- Job: holds the outboard end of the pivot on which a robot's sprung wheel arm swings, ±3.2°.
- Datum: the pivot's axis, level and crosswise to travel.
- Below: a 4 mm steel base plate, its top face 27 mm under the axis. It may be slotted; nothing may stand out under it.
- Pivot: a shoulder screw to ISO 7379, 12 × 50, with an M10 thread 16 mm long whose first 3 mm are a neck. It comes from inboard, and its shoulder must seat on this piece's inner face.
- Outboard: a motor driver begins 17 mm from that inner face.
- Load: up to 600 N across the axis in any direction, and 130 N along it, when the tyre is dragged sideways.
- Dry indoor use; 600 a year.

The shoulder screw decides the thickness. Its thread must hold in this piece, and 3 mm of it is neck, so a 10 mm plate leaves 7 mm engaged, or 4.7 turns of M10. The screw's end lies 16 mm from the inner face, just short of the driver.

The outline is a 24 mm round about the axis, running straight down to the base plate. At the foot, 600 N × 27 mm on a section 10 × 24 gives 16,200 / 960 = 17 MPa. The 130 N along the axis adds 3,500 / 400 = 9 MPa. S235 has ample reserve and welds well.

A tab 14 mm wide goes 3.5 mm into a slot in the base plate. It places the eye for welding and ends 0.5 mm short of the underside. The blank is laser cut and the M10 thread tapped, with no bend.

The model, in FreeCAD:

```python
"""Outer pivot eye."""

import FreeCAD as App
import Part
from FreeCAD import Vector

SEAM = 0.5
CLEARANCE = 24
PLATE = 4
FLOOR_Z = CLEARANCE + PLATE
PIVOT_Z = 55
PIN_THREAD = (10, 16)
EYE_W = 24
EYE_TAB = 14
OUTER_EYE_T = 10

t = OUTER_EYE_T
bore = PIN_THREAD[0]

r = EYE_W / 2
tab = EYE_TAB / 2
shoulder_z = FLOOR_Z - PIVOT_Z
bottom_z = CLEARANCE + SEAM - PIVOT_Z

# Round top, straight sides and a narrower tab below
top = Part.Arc(Vector(-t / 2, r, 0), Vector(-t / 2, 0, r), Vector(-t / 2, -r, 0)).toShape()
sides = Part.makePolygon([
    Vector(-t / 2, -r, 0),
    Vector(-t / 2, -r, shoulder_z),
    Vector(-t / 2, -tab, shoulder_z),
    Vector(-t / 2, -tab, bottom_z),
    Vector(-t / 2, tab, bottom_z),
    Vector(-t / 2, tab, shoulder_z),
    Vector(-t / 2, r, shoulder_z),
    Vector(-t / 2, r, 0),
])
eye = Part.Face(Part.Wire([top] + sides.Edges)).extrude(Vector(t, 0, 0))

# Pin bore
eye = eye.cut(Part.makeCylinder(bore / 2, t + 2, Vector(-t / 2 - 1, 0, 0), Vector(1, 0, 0)))

result = eye
Part.show(result)
```
